- Stiffens the 6 mm base plate of a screw lift along one side.
- Datum: plate underside, midway between two 35 mm round bosses that stand 678 mm apart. The rib is welded to plate and bosses, and the bosses rest on posts.
- Lift screws press on the plate 283 mm to either side of the middle, 55 mm inward of the rib's line, with up to 2.5 kN each in a hard stop.
- A chain runs inside, up to 13 mm from the rib's line. A plastic strip that carries it is fixed to the rib by two M5 screws, 200 mm apart and 40 mm below the plate.
- A flat cover closes the space 60 mm below the plate.
- Dry indoor use; 300 a year.

Depth is what makes a rib stiff, so I use nearly all the room: 58 mm, with 2 mm left above the cover. It is a flat strip of 4 mm S235, laser-cut, 643 mm long to fit between the bosses.

The screws press close to the ends, 56 mm from the boss centres. If the rib took all of it alone, the moment would be 2,500 × 56 = 140 N m. On 4 × 58² / 6 = 2,243 mm³ that is 62 MPa, well inside S235.

At 4 mm it also leaves 11 mm to the chain. Two 5.5 mm holes, 100 mm to either side of the middle and 18 mm above the lower edge, take the strip's screws. They sit where the chain needs them and cost little strength.

The model, in FreeCAD:

```python
"""Long rib, drawn flat. The origin is its middle, 29 below the plate's underside; x runs along it and y points up to the plate."""

import FreeCAD as App
import Part
from FreeCAD import Vector

FRAME_Y = 235
POST = (339, FRAME_Y)
POST_D = 35
MID_TOP = 366
MID_T = 6
RIB_T = 4
RIB_H = 58
CHAIN_SLIDE = (260, 26, 12)
CHAIN_SLIDE_SCREWS = 200
SPROCKET_Z = 330
MID_UNDER = MID_TOP - MID_T
RIB_Z = MID_UNDER - RIB_H
CLEAR = {3: 3.4, 4: 4.5, 5: 5.5, 6: 6.6, 8: 9, 10: 11}

CHAIN_UNDER = SPROCKET_Z - 4
SLIDE_POINTS = [(side * CHAIN_SLIDE_SCREWS / 2, CHAIN_UNDER - CHAIN_SLIDE[2] / 2 - RIB_Z - RIB_H / 2) for side in (1, -1)]
span = 2 * POST[0]
length = span - POST_D

web = Part.makeBox(length, RIB_H, RIB_T, Vector(-length / 2, -RIB_H / 2, -RIB_T / 2))
for x, y in SLIDE_POINTS:
    web = web.cut(Part.makeCylinder(CLEAR[5] / 2, RIB_T, Vector(x, y, -RIB_T / 2)))

result = web
Part.show(result)
```
